The roof of this quadcopter frame closes the body and carries the battery, up to 38 mm wide, which presses down with 20 N in a hard climb. From the aircraft's centre, x forward, it rests on eight 6 mm standoffs at (68, ±15.5), (±35, ±10) and (−86, ±9.5) mm. M3 countersunk screws with 6 mm, 90° heads hold it, and nothing may stand up under the battery.

Two camera plates, 2.5 mm thick, push tabs 4 mm long and 1.4 mm high into its underside at (63.3, ±10.9). From x = 76.6 mm forward they rise to 0.3 mm above its upper face, so it has to end behind them. The camera between them, 19 mm wide, tilts up at the nose. A 20 mm strap goes round battery and plate near the middle. At the tail, a lead up to 7 mm thick comes out and has to be tied down. Propeller discs of 127 mm turn about (±71, ±87.3). Bare joints may touch the plate from below. Make 10,000 a year, as light as is sensible.

The battery spans 70 mm between standoff rows, so 20 N spread over it gives 175 N mm. Phenolic laminate 2.5 mm thick, with about 12 mm of solid width left between triangular windows, sees 14 MPa. It also insulates.

The plate is routed to 169 mm long and 26 mm wide at the waist, narrower than the battery, so the strap pulls inwards under it. The nose widens to 38 mm for its standoffs and is notched for the camera.

Countersinks 6 mm across bring the screw heads flush. At nose and tail they leave only 0.6 mm of rim, the plate's weakest places. The camera tabs get blind pockets 1.7 mm deep from below, which leave 0.8 mm of skin, so the upper face stays closed there. An 8 mm hole at the tail passes the lead, with a 3.6 × 1.8 mm tie slot on each side.

CAD program (CadQuery, mm):

```python
"""Top plate."""

import cadquery as cq

PLATE = 2.5
M3_CLEAR = 3.2
SINK_D = 6  # DIN 7991 M3 head, 90 degrees
TAIL_POST = (-86, 9.5)
ARM_POST = (35, 10)
NOSE_POST = (68, 15.5)
WAIST = [(-43.9, 11.8, 2), (-38.7, 15.7, 1.5), (-31.5, 15, 1.5), (-29, 12.8, 1.5), (-6, 13.1, 4), (-3.5, 13.7, 4), (3.5, 13.7, 4), (6, 13.1, 4)]
TOP_HALF = [(-80.8, 0, 1.5), (-84.2, 5.5, 1.5), (-92.9, 7.1, 0.5), (-90.1, 12.4, 2), (-76.6, 15, 1.5), (-69.6, 9.7, 3), *WAIST,
            (28, 13, 1.5), (30, 14.9, 1.5), (38.4, 16, 1.5), (40.2, 14.9, 2), (59.7, 14.7, 2), (63.4, 19, 3), (72.6, 19.2, 9), (76.5, 13, 1),
            (76.5, 10.3, 0.4), (72.6, 9.6, 8), (67.5, 4, 9), (67.5, 0, 0)]
TAIL_WINDOW = [(-66.3, 0, 2), (-64.5, 4, 1.2), (-42, 6, 1.5), (-38.4, 0, 1.5)]
TRUSS = [[(1.4, 1.3, 1), (11.8, 1.3, 1), (1.4, 10.3, 1)],
         [(6, 9.2, 1), (14.4, 1.9, 1), (24.1, 9.2, 1)],
         [(17.2, 1.3, 1), (35.1, 1.3, 1), (28.1, 9.6, 1)]]
NOSE_VENT = [(38.2, 0, 2), (41.1, 8, 1.2), (43.7, 8, 1.2), (43.7, 0, 0)]
NOSE_WINDOW = [(55.4, 6.2, 0.9), (58.2, 7.9, 1), (67, 6.5, 0.9), (64, 2.5, 1.5), (60.3, 1.7, 1.5)]
LOUVRE_FIRST, LOUVRE_PITCH, LOUVRES, LOUVRE_SIZE, LOUVRE_ANGLE = (47, 11.2), 5.8, 3, (3.5, 2.1), 65
ANTENNA_X, ANTENNA_HOLE, TIE_Y, TIE_SLOT = -74, 8, 6, (3.6, 1.8)
CAMERA_BAY = 19.3  # for the standard 19 mm micro camera; its screws draw the plates in by the tabs' play
CAMERA_PLATE_Y = (CAMERA_BAY + PLATE) / 2
TAB_END_PLAY, TAB_SIDE_PLAY, TAB_LEAD = 0.05, 0.15, 0.3
BEAM_TAB_X = 63.3
BEAM_TAB_LONG = 4
POCKET_DEEP = 1.7
RELIEF = 1.6  # lets a square tab seat in a routed corner


def flipped(corners, x=1, y=1):
    return [(x * c[0], y * c[1], *c[2:]) for c in corners]


def whole(half):
    """A half outline with its mirror image; points on the axis without a radius lie on a straight edge."""
    return [c for c in half if c[1] or c[2]] + flipped([c for c in half[::-1] if c[1]], y=-1)


def pair(place):
    return [place, (place[0], -place[1])]


def four(place):
    return pair(place) + flipped(pair(place), x=-1)


def profile(corners):
    """A face from corners (x, y, radius)."""
    sketch = cq.Sketch().polygon([c[:2] for c in corners + corners[:1]])
    for x, y, radius in corners:
        if radius:
            sketch = sketch.reset().vertices(cq.selectors.NearestToPointSelector((x, y, 0))).fillet(radius)
    return sketch.reset()


def tab_seat(long):
    """The slot for a camera plate's tab. Its corner reliefs lie in the sides, so that the whole of each end wall takes a knock on the nose."""
    length, width = long + 2 * TAB_END_PLAY, PLATE + 2 * TAB_SIDE_PLAY
    x, y, r = length / 2, width / 2, RELIEF / 2
    return (
        cq.Workplane("XY")
        .moveTo(x, -y)
        .lineTo(x, y)
        .threePointArc((x - r, y + r), (x - RELIEF, y))
        .lineTo(RELIEF - x, y)
        .threePointArc((r - x, y + r), (-x, y))
        .lineTo(-x, -y)
        .threePointArc((r - x, -y - r), (RELIEF - x, -y))
        .lineTo(x - RELIEF, -y)
        .threePointArc((x - r, -y - r), (x, -y))
        .close()
    )


def seat_mouths(body, x):
    """The rims of the two tab seats at x."""
    return body.faces("<Z").wires().filter(lambda wire: abs(wire.BoundingBox().center.x - x) < 0.01)


LONG_POSTS = pair(NOSE_POST) + pair(TAIL_POST)
SHORT_POSTS = four(ARM_POST)

plate = cq.Workplane("XY").placeSketch(profile(whole(TOP_HALF))).extrude(PLATE)

windows = [profile(whole(TAIL_WINDOW)), profile(whole(NOSE_VENT))]
for side in (1, -1):
    for window in TRUSS + [flipped(w, x=-1) for w in TRUSS] + [NOSE_WINDOW]:
        windows.append(profile(flipped(window, y=side)))
plate = plate.cut(cq.Workplane("XY").placeSketch(*windows).extrude(PLATE))

plate = plate.cut(
    cq.Workplane("XY")
    .pushPoints([(ANTENNA_X, 0)])
    .circle(ANTENNA_HOLE / 2)
    .pushPoints(pair((ANTENNA_X, TIE_Y)))
    .slot2D(*TIE_SLOT)
    .extrude(PLATE)
)
for side in (1, -1):
    plate = plate.cut(
        cq.Workplane("XY")
        .pushPoints([(LOUVRE_FIRST[0] + k * LOUVRE_PITCH, side * LOUVRE_FIRST[1]) for k in range(LOUVRES)])
        .slot2D(*LOUVRE_SIZE, side * LOUVRE_ANGLE)
        .extrude(PLATE)
    )

seat = tab_seat(BEAM_TAB_LONG).extrude(POCKET_DEEP)
for x, y in pair((BEAM_TAB_X, CAMERA_PLATE_Y)):
    plate = plate.cut(seat.translate((x, y, 0)))
plate = seat_mouths(plate, BEAM_TAB_X).edges().chamfer(TAB_LEAD)

plate = (
    plate.faces(">Z")
    .workplane(origin=(0, 0, PLATE))
    .pushPoints(LONG_POSTS + SHORT_POSTS)
    .cskHole(M3_CLEAR, SINK_D, 90)
)

result = plate
```
